Design the end wall of a small open mortar hopper that straddles a horizontal steel tube.

- The tube is 38 mm in diameter. Its axis is the datum for heights.
- The wall crosses the tube and leans outward, away from the hopper's middle, at 21.8° from upright. It must fit closely over the tube's upper half; sealer can close a gap of up to 1 mm.
- The rim is 110 mm above the axis.
- Two side walls meet its edges. Their inner faces are 38 mm apart at axis height and lean outward at 36.4° from upright. Their rims are folded inward and need clearance at the corners.
- It is welded in place and holds back wet mortar, 45 N in the full hopper. The rim is knocked by trowels and handled.
- Two go into each gun, so 8,000 are needed a year.

Laser-cut DC01 sheet, 0.8 mm thick and folded on a brake, gives this shape without a press tool, and the saddle costs only a longer cut.

A plane leaning at 21.8° cuts a 38 mm tube in an ellipse, 19 mm by 20.5 mm in half-axes. A plain circular saddle of 19 mm radius, with its centre set 1.5 mm up the slope, touches the tube's top and leaves a gap well under 1 mm elsewhere, which sealer fills. The foot is about 40 mm wide, so 1 mm of metal remains beside the saddle at each end and the cut doesn't run out into feather tips.

From there the edges flare with the side walls to about 195 mm near the top. The rim is hemmed 7 mm inward for stiffness and a safe edge, open by one thickness. Its corners are cut back 2 mm to clear the next hems.

The part in CadQuery (millimetres):

```python
"""Hopper end."""

from math import atan2, cos, tan
import cadquery as cq

BARREL_D = 38
MOUTH_L = 206
MOUTH_W = 200
FOOT_L = 118
DEPTH = 110
SHEET, HEM_L, HEM_INSET = 0.8, 7, 2
HEM_R = SHEET / 2  # the hems stand open by one thickness
SIDE_LEAN = atan2((MOUTH_W - BARREL_D) / 2, DEPTH)
END_LEAN = atan2((MOUTH_L - FOOT_L) / 2, DEPTH)
FOLD_Z = DEPTH - 2 * SHEET  # where the hems begin to turn
SADDLE_UP = BARREL_D / 2 * (1 / cos(END_LEAN) - 1)  # the saddle's centre, up the slope from the barrel's axis
END_FLARE = cos(END_LEAN) * tan(SIDE_LEAN)
END = (BARREL_D / 2 + SADDLE_UP * END_FLARE, END_FLARE, FOLD_Z / cos(END_LEAN) - SADDLE_UP)


def wall_corners(foot, flare, slope):
    """Half a wall's outline from the foot up, and half its hem. The corner is cut back so that two hems clear each other."""
    fold = foot + flare * slope - HEM_INSET
    return [(foot, 0), (foot + flare * (slope - HEM_INSET), slope - HEM_INSET), (fold, slope)], [(fold, slope), (fold - flare * HEM_L, slope - HEM_L)]


def both_sides(half):
    return half + [(-x, y) for x, y in reversed(half)]


def hemmed_wall(size):
    """A hopper wall with its outer face on XY, its foot on the X axis and its hem folded to the inside."""
    wall, hem = wall_corners(*size)
    fold, slope = hem[0]
    mid = SHEET + HEM_R
    panel = cq.Workplane("XY").polyline(both_sides(wall)).close().extrude(SHEET)
    bend = (
        cq.Workplane("YZ")
        .moveTo(slope, 0)
        .threePointArc((slope + HEM_R + SHEET, mid), (slope, 2 * mid))
        .lineTo(slope, mid + HEM_R)
        .threePointArc((slope + HEM_R, mid), (slope, SHEET))
        .close()
        .extrude(fold, both=True)
    )
    flap = (
        cq.Workplane("XY")
        .workplane(offset=SHEET + 2 * HEM_R)
        .polyline(both_sides(hem[::-1]))
        .close()
        .extrude(SHEET)
    )
    return panel.union(bend).union(flap)


saddle = cq.Workplane("XY").circle(BARREL_D / 2).extrude(DEPTH, both=True)

result = hemmed_wall(END).cut(saddle)
```
